A prosthetic hand stands on a plastic forearm cone. This piece surrounds and hides the joint between the cone and the round metal plate on top of it.
- Datum: the cone's flat shoulder, on the cone's axis. The shoulder reaches out to 30.5 mm radius; beyond that the cone curves outward and down, and is 3.7 mm lower at 35.5 mm radius.
- A neck of 51 mm diameter rises 7 mm from the shoulder. On it lies the plate, 53 mm in diameter and 4 mm thick.
- The piece goes on from above, before the plate, and is glued to the cone.
- A wrist frame stands on the plate. Keep level with the plate's top, except within 32 degrees of the +X direction, where the frame reaches only 26.8 mm from the axis, and 26.5 mm within 25 degrees.
- It carries no load but knocks in handling, indoors.
- 100 a year.

The collar has to follow two diameters and take no load, so it is one ring of sintered PA12. At 100 a year that needs no mould.

Its bore has a step. The lower 6.7 mm measure 51.6 mm, the upper 4 mm 53.6 mm, which leaves 0.3 mm all round neck and plate for the scatter of printed parts. Height scatters too: with the step level with the neck's top, a ring printed 0.2 mm too tall would carry the plate in place of the neck, and its rim would lift the frame's corners. So step and rim lie 0.3 mm below the tops of neck and plate, 6.7 and 10.7 mm above the shoulder. Such a tall ring then still has 0.1 mm left for the glue under its foot, and the rim is as near to level with the plate's top as a printed ring can safely come.

Outside, the ring is 60 mm across at the foot, 0.5 mm inside the shoulder's edge, and narrows to 57.2 mm at the top. The wall is 4.2 mm at the foot and 1.8 mm at the rim, which is enough for knocks. The rim is rounded by 0.6 mm.

Over 50 degrees round the +X side, from -25 to +25 degrees, a tab rises 3.6 mm above the rim and laps 0.9 mm below the foot. Its inner face, at 27 mm radius, clears the wrist frame by 0.5 mm. The ring can shift by 0.3 mm on the neck, so the two can't touch. A tab that reached to 32 degrees would clear the frame by only 0.2 mm at that end, and could touch it.

The model, in build123d:

```python
"""Collar. z = 0 is the cone's wide end; the shoulder, the brief's datum, lies at z = 48."""

import math
from build123d import *

WRIST_HEIGHT = 80
CHEEK_Z = (-21, -6.8)
BASE_R = 26.5
BASE_T = 4
COLLAR_FOOT, COLLAR_R = -32, (30, 28.6)
CONE = [(49, 0), (47, 14), (43, 29), (39.5, 38), (35.5, 44.3), (30.5, WRIST_HEIGHT + COLLAR_FOOT)]
NECK_R = 25.5
HEIGHT_GAP = 0.3  # step and rim stay this far below the tops of neck and plate, so that a tall print carries neither plate nor frame
Z = Vector(0, 0, 1)


def belt(wheels):
    """The face inside a belt laid counter-clockwise round wheels (x, y, r); a negative r presses it in, no r is a corner."""
    wheels = [(Vector(w[0], w[1]), w[2] if len(w) > 2 else 0) for w in wheels]
    runs = []
    for (a, ra), (b, rb) in zip(wheels, wheels[1:] + wheels[:1]):
        way = (b - a).normalized().rotate(Axis.Z, -math.degrees(math.asin(max(-1, min(1, (rb - ra) / (b - a).length)))))
        runs.append((a + way.cross(Z) * ra, b + way.cross(Z) * rb, way))
    edges = []
    for (start, end, way), following in zip(runs, runs[1:] + runs[:1]):
        if (end - start).length > 1e-5:
            edges.append(Edge.make_line(start, end))
        if (following[0] - end).length > 1e-5:
            edges.append(Edge.make_tangent_arc(end, way, following[0]))
    return Face(Wire(edges))


def outline(corners):
    """The face inside corners (x, y) or (x, y, radius)."""
    points = [Vector(c[0], c[1]) for c in corners]
    if sum(a.cross(b).Z for a, b in zip(points, points[1:] + points[:1])) < 0:
        return outline(corners[::-1])
    wheels = []
    for k, corner in enumerate(corners):
        r = corner[2] if len(corner) > 2 else 0
        u, v = (points[k - 1] - points[k]).normalized(), (points[(k + 1) % len(points)] - points[k]).normalized()
        centre = points[k] + (u + v) * (r / u.cross(v).length) if r else points[k]
        wheels.append((centre.X, centre.Y, math.copysign(r, v.cross(u).Z)))
    return belt(wheels)


def spin(corners, mode=Mode.ADD):
    """Revolves an outline (r, z) about z."""
    return revolve(Plane.XZ * outline(corners), Axis.Z, mode=mode)


DECK_Z = WRIST_HEIGHT + CHEEK_Z[0] - BASE_T

foot, step, top, (r0, r1) = CONE[-1][1], DECK_Z - HEIGHT_GAP, DECK_Z + BASE_T - HEIGHT_GAP, COLLAR_R
with BuildPart() as collar:
    spin([(NECK_R + 0.3, foot), (r0, foot), (r0, foot + 5, 10), (r1, top, 0.6), (BASE_R + 0.3, top), (BASE_R + 0.3, step), (NECK_R + 0.3, step)])
    tab = outline([(BASE_R + 0.5, top - 1), (BASE_R + 0.5, top + 3.6, 0.8), (31, top + 3.6, 2.5), (31.6, foot + 4, 8), (33, foot - 1.2, 0.3), (30.7, foot + 0.1), (r1, foot + 0.1)])
    revolve(Rot(0, 0, -25) * (Plane.XZ * tab), Axis.Z, 50)  # centred on +X, where the wrist frame is narrow

result = collar.part
```
